An exoskeleton's right leg ends in a steel tongue inside the wearer's trainer. We need the bed between tongue and foot, in place of the insole; 100 a year.

Datum: shoe floor under the ankle pivot; x inward, y rearward, z up. The tongue lies at z 0 to 5, from y 46 to −130, roughly x 34 to 88, and thins forward of y −84 at 3°. Its outer side turns up, with a 10 mm inside bend, into a 5 mm wall at x 14.5 to 19.5, y −74 to 24. It has M3 threads at (72, −30) and (54, 36).

Inside, the trainer is up to 75 wide at the heel, 100 at the ball and 270 long. The foot must not slide off sideways or back.

The wearer weighs 100 kg and has no feeling in the foot, so edges and screw heads must not be felt. Expect sweat.

The bed has to hide a steel tongue from a foot that gives no warning, and take as little of the shoe as it can. So it is pocketed over the tongue with 0.5 mm of play round it, and only 2 mm of plastic lies on top: 7 mm without the lining at the heel, about 5 at the ball and 2.5 at the toes. Under the foot the tongue carries the load and the skin only spreads it.

It is 72 mm wide at the heel, counting the steel wall, which rises through a gap in the edge. Behind the ankle a thin-walled cup grows to 23 mm high and keeps the heel in place.

Two countersunk M3 screws hold it, their heads flush with the surface.

Square edges would press unnoticed, along the gap and also at the ball, where the bed is 93 mm wide in a shoe of up to 100 and the foot can hang over it. So the cup's rim and the bed's upper edge are rounded by 0.8 mm, all round and along the gap, in steps about as fine as the sintered layers. Only the cup's upright end at the gap stays square: it stands 0.5 mm behind the steel wall, which covers it.

The wall's own rear edge is 3 mm further in than the cup's inner face. We ask the tongue's designer to round the wall's edges by 2 mm, from the bed up to the shoe's collar; the bed must not be worn before that is done.

A lining of soft closed-cell foam, 2 mm thick, is glued over screws, bed and cup, across the gap and up the wall, and folded round the wall's edges. Beside the cup, where 0.5 mm leaves no room for a fold, it runs straight from cup to wall. It makes 9 mm at the heel, about 7 at the ball and 4.5 at the toes, and leaves the heel 64 mm of width in the cup and 62 beside the wall. It goes on after the screws, and must be peeled off them to take the bed out.

Its faces are mostly flat or upright, but milling it would take work from both sides and turn most of a 24 mm thick blank into chips, and 100 a year would not repay a mould. Sintered PA12 gives the shape directly, bends without cracking at the thin toes, and stands sweat.

The part in CadQuery (millimetres):

```python
"""Right footplate."""

import cadquery as cq
from math import radians, tan

STIRRUP_T = 5
STIRRUP_R = 10
UPSTAND_X = 17
UPSTAND = (-74, 24)
TONGUE = [(34, 46), (74, 46), (84, -45), (88, -80), (78, -130), (46, -130)]  # from heel to ball
TONGUE_TAPER, TONGUE_SLOPE = -84, 3  # from there on it thins to 2.6
SOLE_X, SOLE_W, SOLE_SKIN, SOLE_CUP = UPSTAND_X - STIRRUP_T / 2, 72, 2, 24  # the width at the heel includes the stirrup; a trainer has 70 to 75
SOLE_T, SOLE_SCREW, SOLE_SCREWS = STIRRUP_T + SOLE_SKIN, 3, [(72, -30), (54, 36)]
SOLE_ROUND = [(0.8, 0), (0.41, 0.1), (0.27, 0.2), (0.18, 0.3), (0.11, 0.4), (0.06, 0.5), (0, 0.8)]  # inset and drop of the steps that round an edge by 0.8; sintered layers are 0.1


def slab(sketch, z0, z1, plane="XY"):
    """Extrudes a sketch between two heights over a plane."""
    return cq.Workplane(plane).workplane(offset=z0).placeSketch(sketch).extrude(z1 - z0)


def outline(*corners):
    """A polygon of (x, y) or (x, y, corner radius)."""
    if sum(a[0] * b[1] - b[0] * a[1] for a, b in zip(corners, corners[1:] + corners[:1])) < 0:
        corners = corners[::-1]
    sketch = cq.Sketch().polygon([c[:2] for c in corners + corners[:1]])
    for x, y, r in (c for c in corners if len(c) > 2):
        sketch = sketch.reset().vertices(cq.selectors.NearestToPointSelector((x, y, 0))).fillet(r)
    return sketch.reset()


STIRRUP_BEND = STIRRUP_R + STIRRUP_T / 2
SOLE_FLAT_X = UPSTAND_X + STIRRUP_BEND
TONGUE_TOP = [(TONGUE_TAPER - 60, STIRRUP_T - 60 * tan(radians(TONGUE_SLOPE))), (TONGUE_TAPER, STIRRUP_T)]


def tongue(gap=0):
    """Corners of the stirrup's foot, X inward and Y rearward, that far outside it."""
    ways, radii = [(-1, 1), (1, 1), (1, 0), (1, 0), (1, -1), (-1, -1)], [12, 16, 100, 60, 14, 14]
    rim = [(x + i * gap, y + j * gap, r + gap) for (x, y), (i, j), r in zip(TONGUE, ways, radii)]
    return [(rim[0][0], UPSTAND[1] + gap, 4 - gap), *rim, (rim[-1][0], UPSTAND[0] - gap, 16 - gap)]


def sole_outline(inset=0):
    """X inward from the stirrup, Y rearward."""
    corners = [(inset, 66 - inset, 34 - inset), (SOLE_W - inset, 66 - inset, 34 - inset), (SOLE_W + 2 - inset, -30, 150), (91 - inset, -122, 90),
               (81 - inset, -196 + inset, 30 - inset), (23 + inset, -190 + inset, 40 - inset), (inset - 5, -120, 70), (inset, UPSTAND[0] - 10, 100)]
    return outline(*[(SOLE_X + x, y, r) for x, y, r in corners])


def make_right_footplate():
    """Takes the place of the shoe's insole: 7 thick with the tongue at the heel, 5 at the ball and 2.5 at the toes. The stirrup rises through a gap in its edge and heel cup.
    Once it is screwed down, 2 of soft foam is glued over bed, cup and stirrup."""
    (tip, thin), (front, rear) = TONGUE_TOP[0], (UPSTAND[0] - 0.5, UPSTAND[1] + 0.5)
    bed = (
        slab(outline((0, rear), *tongue(0.5), (0, front)), 0, STIRRUP_T)
        .cut(slab(outline(*TONGUE_TOP, (tip, STIRRUP_T)), 0, 120, "YZ"))
        .union(slab(outline((0, 0), (SOLE_FLAT_X, 0), (SOLE_FLAT_X, STIRRUP_T), (SOLE_FLAT_X - 3, STIRRUP_T + 1), (SOLE_FLAT_X - 3, 30), (0, 30)), -rear, -front, "XZ"))
    )
    top = slab(
        outline((-200, 2.5), (-175, 2.5), (tip, thin + SOLE_SKIN), (TONGUE_TAPER, SOLE_T, 100), (-30, SOLE_T), (10, SOLE_T + 4, 60), (70, SOLE_CUP), (70, 30), (-200, 30)),
        0, 120, "YZ",
    )
    gap, steps = SOLE_FLAT_X - 3, []
    for inset, drop in SOLE_ROUND:  # bed and cup, that far inside their upper edges and that much lower; together they round rim, edge and gap
        steps.append(
            slab(sole_outline(inset), 0, SOLE_CUP)
            .cut(slab(sole_outline(SOLE_SKIN - inset), SOLE_T - drop, SOLE_CUP))
            .cut(top.translate((0, 0, -drop)))
            .cut(slab(outline((0, front - inset), (gap + inset, front - inset), (gap + inset, rear + inset), (0, rear + inset)), 0, SOLE_CUP))
        )
    sole = steps[0]
    for step in steps[1:]:
        sole = sole.union(step)
    return (
        sole.cut(bed)
        .copyWorkplane(cq.Workplane("XY", origin=(0, 0, SOLE_T)))
        .pushPoints(SOLE_SCREWS)
        .cskHole(3.4, 2.24 * SOLE_SCREW, 90)
    )


result = make_right_footplate()
```
